This bracket holds the worm that turns a camera head's axis, in a greased, closed housing; 200 a year. From the wheel's axis and the mounting face (x along the worm, y toward it, z up), the worm lies at y = 37, z = 17 in two 8 x 19 x 6 bearings at x = ±20 to ±26 with a 0.3 mm shim behind the one at -26; the wheel's tips reach 31.5 mm radius from z = 12 to 22, and an encoder fills 24 mm radius up to z = 8. M5 screws come from below at x = ±13, y = 37, 4 mm dowels stand 5 mm high at (-22, 33) and (0, 40), a motor plate takes M3 at x = 26, y = 29 and 45, z = 4.5 and 28.8, a fork takes M3 at x = -24, y = 31 and 43, z = 42, the mesh must be adjustable, and 10 N m at the wheel has to be held.

At 30 mm radius, 10 N m pushes the worm along its axis with 333 N and away from the wheel with about 120 N. Both bearings must line up, so the bracket is milled from one 6061 block and both seats are bored in one pass from the motor's end. The bore stops 1.7 mm short of the far face, and the ring left there takes the thrust. The motor plate closes the other end.

Two cheeks stand on an 8 mm foot, 40 mm apart inside, which just clears the wheel's tips. The block is 24 mm wide, from y = 25 to 49, and so passes the encoder by 1 mm. One cheek rises to 42 mm for the fork.

For the mesh, two slots open toward the wheel. One fits its dowel closely and is the pivot. The other has 0.5 mm of play to each side. On the pan axis an M3 screw from the back bears on its dowel and swings the bracket; on the tilt axis an M5 screw through the head's wall pushes on the bracket's back instead. The M5 threads then clamp it.

The part in CadQuery (millimetres):

```python
"""Worm bracket."""

import math
import cadquery as cq


def grid(xs, ys, zs):
    return [(x, y, z) for x in xs for y in ys for z in zs]


def both(half, middle=0):
    return middle - half, middle + half


PITCH = {2.5: 0.45, 3: 0.5, 4: 0.7, 5: 0.8, 6: 1, 8: 1.25}
CORE = {2.5: 2.05, 3: 2.5, 4: 3.3, 5: 4.2, 6: 5, 8: 6.8}
DRILL_POINT = 140
DOWEL_SLIP = 4.05
LEAD_IN = 0.5
MODULE, TEETH, WORM_D = 1, 60, 14  # axial module
GEAR_D = TEETH * MODULE
WORM_Y = (GEAR_D + WORM_D) / 2
WORM_Z = 17
CHEEK_IN, CHEEK_OUT, BRACKET_HALF, BRACKET_BASE, CHEEK_TOPS = 20, (-28, 26), 12, 8, (42, 33)
SHIM_T = 0.3  # picked at assembly to take out the worm's end play
WORM_SEAT = 19.03
WORM_SEAT_DEPTH = CHEEK_OUT[1] + CHEEK_IN + 6 + SHIM_T
WORM_CLEAR = 16
PLATE_THREAD = 7
FORK_THREAD = 8
BRACKET_SCREWS = grid(both(13), [WORM_Y], [0])
BRACKET_DOWELS = PIVOT_DOWEL, MESH_DOWEL = [(-22, WORM_Y - 4, 0), (0, WORM_Y + 3, 0)]  # the bracket swings about one; its mesh screw bears on the other
NOTCH_DEPTH = 5.5
MESH_TRAVEL = 0.5
MESH_SCREW = (MESH_DOWEL[0], WORM_Y + BRACKET_HALF, 3)
PLATE_FIXINGS = grid([CHEEK_OUT[1]], both(8, WORM_Y), (4.5, 28.8))
FORK_SCREWS = grid([-24], both(6, WORM_Y), [CHEEK_TOPS[0]])


def drill_point(d):
    return d / 2 / math.tan(math.radians(DRILL_POINT / 2))


def blind_thread(m, depth):
    """Tapped to depth, drilled three pitches deeper."""
    r, floor = CORE[m] / 2, -depth - 3 * PITCH[m]
    profile = [(0, 0), (m / 2, 0), (m / 2, -depth), (r, -depth), (r, floor), (0, floor - drill_point(CORE[m]))]
    return cq.Workplane("XZ").polyline(profile).close().revolve(360, (0, 0, 0), (0, 1, 0))


side = [(CHEEK_OUT[0], 0), (CHEEK_OUT[1], 0), (CHEEK_OUT[1], CHEEK_TOPS[1]), (CHEEK_IN, CHEEK_TOPS[1]), (CHEEK_IN, BRACKET_BASE),
        (-CHEEK_IN, BRACKET_BASE), (-CHEEK_IN, CHEEK_TOPS[0]), (CHEEK_OUT[0], CHEEK_TOPS[0])]
part = cq.Workplane("XZ", origin=(0, WORM_Y, 0)).polyline(side).close().extrude(BRACKET_HALF, both=True)

# worm seat with a lead-in, and the clearance hole beyond it
r = WORM_SEAT / 2
part = part.cut(
    cq.Workplane("XZ", origin=(CHEEK_OUT[1], WORM_Y, WORM_Z))
    .polyline([(0, 0), (0, r + LEAD_IN), (-LEAD_IN, r), (-WORM_SEAT_DEPTH, r), (-WORM_SEAT_DEPTH, 0)])
    .close()
    .revolve(360, (0, 0, 0), (1, 0, 0))
)
part = part.cut(cq.Workplane("YZ", origin=(CHEEK_OUT[0], WORM_Y, WORM_Z)).circle(WORM_CLEAR / 2).extrude(3))

part = part.cut(cq.Workplane("XY").pushPoints(BRACKET_SCREWS).circle(5 / 2).extrude(BRACKET_BASE))

plate_thread = blind_thread(3, PLATE_THREAD).rotate((0, 0, 0), (0, 1, 0), 90)
for point in PLATE_FIXINGS[::2]:
    part = part.cut(plate_thread.translate(point))
part = part.cut(
    cq.Workplane("YZ", origin=(CHEEK_IN, 0, 0))
    .pushPoints([(y, z) for _, y, z in PLATE_FIXINGS[1::2]])
    .circle(3 / 2)
    .extrude(CHEEK_OUT[1] - CHEEK_IN)
)

fork_thread = blind_thread(3, FORK_THREAD)
for point in FORK_SCREWS:
    part = part.cut(fork_thread.translate(point))

# Open toward the wheel, so that the bracket slides onto its dowels as the worm enters the throat.
for (x, y, _), w in zip(BRACKET_DOWELS, (DOWEL_SLIP, DOWEL_SLIP + 2 * MESH_TRAVEL)):
    start = WORM_Y - BRACKET_HALF - w
    part = part.cut(
        cq.Workplane("XY", origin=(x, (start + y) / 2, 0)).slot2D(y - start + w, w, 90).extrude(NOTCH_DEPTH)
    )

part = part.cut(cq.Workplane("XZ", origin=MESH_SCREW).circle(3 / 2).extrude(MESH_SCREW[1] - MESH_DOWEL[1]))

result = part
```
